The fingertips of a powered therapy glove sit in pockets, which pull the fingers straight when the drive reverses. This is the palm side of the pocket for ring finger, little finger and thumb.
- Datum: the digit's last joint, z toward the tip.
- Sewn to a formed cloth back, 23 mm wide outside with 9.5 mm side radii. The back ends at z = 34.5, and its sides run 3 mm past the digit's mid-plane.
- Seams lap by 6 mm.
- On the thumb, a further palm piece laps its lower end from z = -24.5 to -18.5.
- The joint bends up to 70°; the pocket pulls the fingertip with up to 20 N.
- The finger inside is 20 mm wide and must not be pinched.
- 9,000 a year.

A seam inside the pocket would rub and take room from a finger that fills it. So this panel goes over the outside of the back: its inner face is 23 mm wide with the same 9.5 mm radii, and it ends at z = 34.5, exactly where the back does.

Its sides also run 3 mm past the mid-plane. With the back's 3 mm that makes the 6 mm lap, which takes the pull in shear along the whole U of the fingertip.

The closed, rounded end can't be folded from flat cloth without darts, so 1.5 mm fabric is stretched over a heated last and trimmed. The panel starts at z = -24.5, behind the joint, which gives the thumb's further piece its 6 mm to lap.

CAD program (build123d, mm):

```python
"""Pocket panel."""

from build123d import *

CLOTH = 1.5
PITCH = 37
FINGER_W = 23
FINGER_R = 9.5
LONG_TIP = 22
SHORT_TIP = 16
ALLOWANCE, JOGGLE = 6, 3
PANEL_END, LAP_END = PITCH / 2 + ALLOWANCE, ALLOWANCE - PITCH / 2  # from the panel's joint
SKIRT = ALLOWANCE / 2  # back and pocket each run so far past the finger's side


def last_section(width, inset):
    """A finger's back over the cloth, or by inset under it, with its sides carried straight on toward +y."""
    r = FINGER_R - inset
    with BuildSketch() as sketch:
        with Locations((0, ALLOWANCE / 2)):
            RectangleRounded(width - 2 * inset, 2 * r + ALLOWANCE, r)
    return sketch.sketch


def finger_last(rows, inset, tip=0):
    """Through rows of z, width, and how far the cloth is sunk there; with a tip it runs on to a round end."""
    with BuildPart() as part:
        if rows[1:]:
            for z, width, sunk in rows:
                with BuildSketch(Plane.XY.offset(z)):
                    add(last_section(width, sunk + inset))
            loft(ruled=True)
        if tip:
            z, width, sunk = rows[-1]
            with BuildSketch(Plane.XY.offset(z)):
                add(last_section(width, sunk + inset))
            extrude(amount=PITCH / 2 + tip - sunk - inset - z)
            fillet(part.edges().group_by(Axis.Z)[-1], FINGER_R - 0.3 - sunk - inset)
    return part.part


def make_formed_panel(rows, tip=0):
    """A finger's back or a pocket, as it comes off its last."""
    with BuildPart() as part:
        add(finger_last(rows, 0, tip))
        add(finger_last(rows, CLOTH, tip), mode=Mode.SUBTRACT)
        split(bisect_by=Plane.XZ.offset(-SKIRT))
    return part.part


def tongue(width):
    """The rows of a panel's lower end, which lies under the panel before it."""
    return [(-PANEL_END, width, CLOTH), (LAP_END, width, CLOTH), (LAP_END + JOGGLE, width, 0)]


FINGERTIP = tongue(FINGER_W)
POCKET_PANEL = [(-PANEL_END, FINGER_W, -CLOTH)]
long_tip, short_tip, long_pocket, short_pocket = (make_formed_panel(rows, tip) for rows in (FINGERTIP, POCKET_PANEL) for tip in (LONG_TIP, SHORT_TIP))

result = short_pocket
```
